A 150 mm robot wheel turns round its own gear motor. Your part is the fixed axle between them. Datum: the wheel's middle plane; minus, called outboard here, is the side away from the leg.

The wheel runs on two bearings, 50 x 65 x 7 mm, from -14 to -7 and from 7 to 14. Its hub reaches from -18 to 18. The gearhead, 42 mm across, comes in from the inboard side. Its face is at -30, with a 22 mm pilot 2 mm high and four M3 threads on a 35 mm circle. A drive cup turns over the outboard end: 60 mm inside, with its rim at -15 and its floor at -35.

Inboard, a leg plate from 24 to 36 carries everything. It has a 48 mm bore and four countersunk M4 holes on a 61 mm circle.

Loads: 500 N when two wheels carry the robot, and 11 N m of motor torque. We need 24 a year.

Bearing bore and gearhead leave a ring between 50 and 42 mm, so this is a thin turned tube in 7075. With a bore of 42.2 mm the wall is 3.9 mm, and 2.4 mm under the circlip groove.

That is ample. Even in the 50 mm tube, 500 N x 24 mm = 12 N m would make only 2 MPa. In the groove the motor's 11 N m makes about 1.5 MPa in shear. Fits matter more than strength, so both bearing seats and the groove are turned in one chucking.

A 54 mm shoulder at 14 stops the inboard bearing, and a circlip in the groove at -14 holds the outboard one, so the wheel goes on from outside. It must be a spiral circlip without lugs, 2 mm thick and 57 mm across as fitted, which leaves 1.5 mm to the drive cup all round. The lugs of a common DIN 471 ring reach about 61 mm across and would foul the cup. The end wall, from -34 to -30, takes the gearhead's pilot and its countersunk M3 screws, and stays 1 mm off the drive cup.

Inboard, a 70 mm flange 5 mm thick carries four M4 threads, and a 48 mm spigot 3 mm long centres the axle in the leg.

The model, in FreeCAD:

```python
"""Wheel carrier. A stub axle round the gearhead."""

import math
import FreeCAD as App
import Part
from FreeCAD import Vector

CLEARANCE = {2: 2.4, 2.5: 2.9, 3: 3.4, 4: 4.5, 5: 5.5, 6: 6.6}
SUNK_HEAD = {3: 6.72, 4: 8.96, 5: 11.2}  # ISO 10642
WHEEL_BEARING, WHEEL_BEARING_Y = (50, 65, 7), (-14, 7)
GEARHEAD_D = 42
GEARHEAD_Y = -30
GEARHEAD_PILOT = 22
GEARHEAD_PCD = 35
CARRIER_PCD = 61
CARRIER_FLANGE = (70, 19)
LEG_Y = 24


def half_section(*corners):
    """The face to revolve about Z, from corners (diameter, z) or (diameter, z, chamfer)."""
    plain, points = [Vector(c[0] / 2, 0, c[1]) for c in corners], []
    for k, corner in enumerate(corners):
        sides = (plain[k - 1], plain[(k + 1) % len(plain)])
        points += [plain[k] + (p - plain[k]).normalize() * corner[2] for p in sides] if len(corner) > 2 else [plain[k]]
    return Part.Face(Part.makePolygon(points + [points[0]]))


def revolve(face):
    return face.revolve(Vector(0, 0, 0), Vector(0, 0, 1), 360)


def polar(d, count, start=0):
    angles = [math.radians(start + k * 360 / count) for k in range(count)]
    return [(d / 2 * math.cos(a), d / 2 * math.sin(a)) for a in angles]


def drill(d, depth, points, z):
    """Holes down from z."""
    return [Part.makeCylinder(d / 2, depth, Vector(x, y, z - depth)) for x, y in points]


def countersink(m, depth, points, z):
    """Countersunk holes up from z, with the heads at the bottom."""
    head, hole = SUNK_HEAD[m], CLEARANCE[m]
    tool = revolve(half_section((0, z - 1), (head + 2, z - 1), (hole, z + (head - hole) / 2), (hole, z + depth), (0, z + depth)))
    return [tool.translated(Vector(x, y, 0)) for x, y in points]


CLIP_50 = (47, 57, 2)
CARRIER_PILOT = 48

d, front, (flange, inner), seat, bore = WHEEL_BEARING[0], GEARHEAD_Y - 4, CARRIER_FLANGE, WHEEL_BEARING_Y[1] + WHEEL_BEARING[2], GEARHEAD_D + 0.2
carrier = revolve(half_section(
    (GEARHEAD_PILOT + 0.05, front), (d, front, 0.8),
    (d, WHEEL_BEARING_Y[0] - 2.15), (CLIP_50[0], WHEEL_BEARING_Y[0] - 2.15),
    (CLIP_50[0], WHEEL_BEARING_Y[0]), (d, WHEEL_BEARING_Y[0]), (d, seat),
    (d + 4, seat), (d + 4, inner), (flange, inner, 0.4), (flange, LEG_Y, 0.4),
    (CARRIER_PILOT, LEG_Y), (CARRIER_PILOT, LEG_Y + 3, 0.5), (bore, LEG_Y + 3, 0.5),
    (bore, GEARHEAD_Y), (GEARHEAD_PILOT + 0.05, GEARHEAD_Y, 0.4)))
for hole in countersink(3, 4, polar(GEARHEAD_PCD, 4, 45), front):
    carrier = carrier.cut(hole)
for hole in drill(4, LEG_Y - inner, polar(CARRIER_PCD, 4), LEG_Y):
    carrier = carrier.cut(hole)

result = carrier
Part.show(result)
```
